To tow a dead cart, a fitter draws a brake lever by turning a nut on an M8 rod. This bracket holds the rod's outer end and the switch that reports a drawn brake. We need 80 a year.

Measure from the rod's axis, at the plane where the nut's washer bears:
- The frame beam's underside is 200 mm above. Its flange runs from 20 mm outside this plane to 60 mm inside.
- A cover panel lies 18 mm outside. Washer and nut take 11 mm.
- The limit switch stands on a vertical face 16 mm beside the axis. Its two M4 screws are 20 mm apart, centred 46 mm inward and 40 mm up. The switch is 31 mm wide.
- A 28 mm cam on the rod travels past that face.
- Allow 1 kN of pull on the rod. The bracket sits low under a painted steel frame, in dust.

Two faces at right angles are wanted, one across the rod and one beside it, so a piece of rolled angle does the job without folding or joining two plates. I saw 225 mm of 100 x 100 x 8 S235 angle. It reaches up to the beam, where it is welded, and 25 below the rod.

The rod passes through a 9 mm hole, 24 from the angle's outer heel. That puts the inside of the other leg 16 from the axis, as the switch needs, and leaves the 28 mm cam 2 mm of room. The leg carries the full width of the switch, and its 8 mm wall takes two tapped M4 holes, so no nuts have to be held behind it. At 1 kN the bending moment at the beam is 200 N m. The leg beside the rod runs 40 mm past the beam's flange, so only 60 mm of it is welded there. That much of the section sees about 33 MPa, with the angle's skew bending counted, a seventh of S235's yield. The threads are masked when the frame is painted.

CAD program (FreeCAD, mm):

```python
"""Release post. The origin is on the angle's outer heel: x runs inward from the washer's plane, z up from the height of the rod's axis, which lies at y = 24."""

import FreeCAD as App
import Part
from FreeCAD import Vector

SIDES = (1, -1)  # inner and outer switch screw
CLEAR = {3: 3.4, 4: 4.5, 5: 5.5, 6: 6.6, 8: 9, 10: 11, 12: 13.5, 16: 17.5, 20: 22}  # ISO 273 medium
FLOOR_GAP = 50
SKIRT_H = 390
BEAM_Z = FLOOR_GAP + SKIRT_H
REDUCER_H = 180
BED_T = 20
BED_Z = BEAM_Z - BED_T
MOTOR_Z = BED_Z - REDUCER_H
RELEASE_D = 8
RELEASE_LEG, RELEASE_WALL, RELEASE_HEEL, RELEASE_ENDS = 100, 8, 24, (-25, BEAM_Z - MOTOR_Z)  # the post, an angle
LIMIT_AT = 46
LIMIT_RISE = 40
LIMIT_SCREWS = 20
X, Y = Vector(1, 0, 0), Vector(0, 1, 0)


def angle_bar(leg, wall, z0, z1):
    outline = [(0, 0), (leg, 0), (leg, wall), (wall, wall), (wall, leg), (0, leg), (0, 0)]
    profile = Part.Face(Part.makePolygon([Vector(x, y, z0) for x, y in outline]))
    return profile.extrude(Vector(0, 0, z1 - z0))


def cross_holes(d, depth, way, *points):
    return [Part.makeCylinder(d / 2, 2 * depth, Vector(*p) - way * depth, way) for p in points]


LIMIT_THREADS = [(LIMIT_AT + s * LIMIT_SCREWS / 2, 0, LIMIT_RISE) for s in SIDES]

post = angle_bar(RELEASE_LEG, RELEASE_WALL, *RELEASE_ENDS)
post = post.cut(cross_holes(CLEAR[RELEASE_D], RELEASE_WALL, X, (0, RELEASE_HEEL, 0)))
post = post.cut(cross_holes(4, RELEASE_WALL, Y, *LIMIT_THREADS))

result = post
Part.show(result)
```
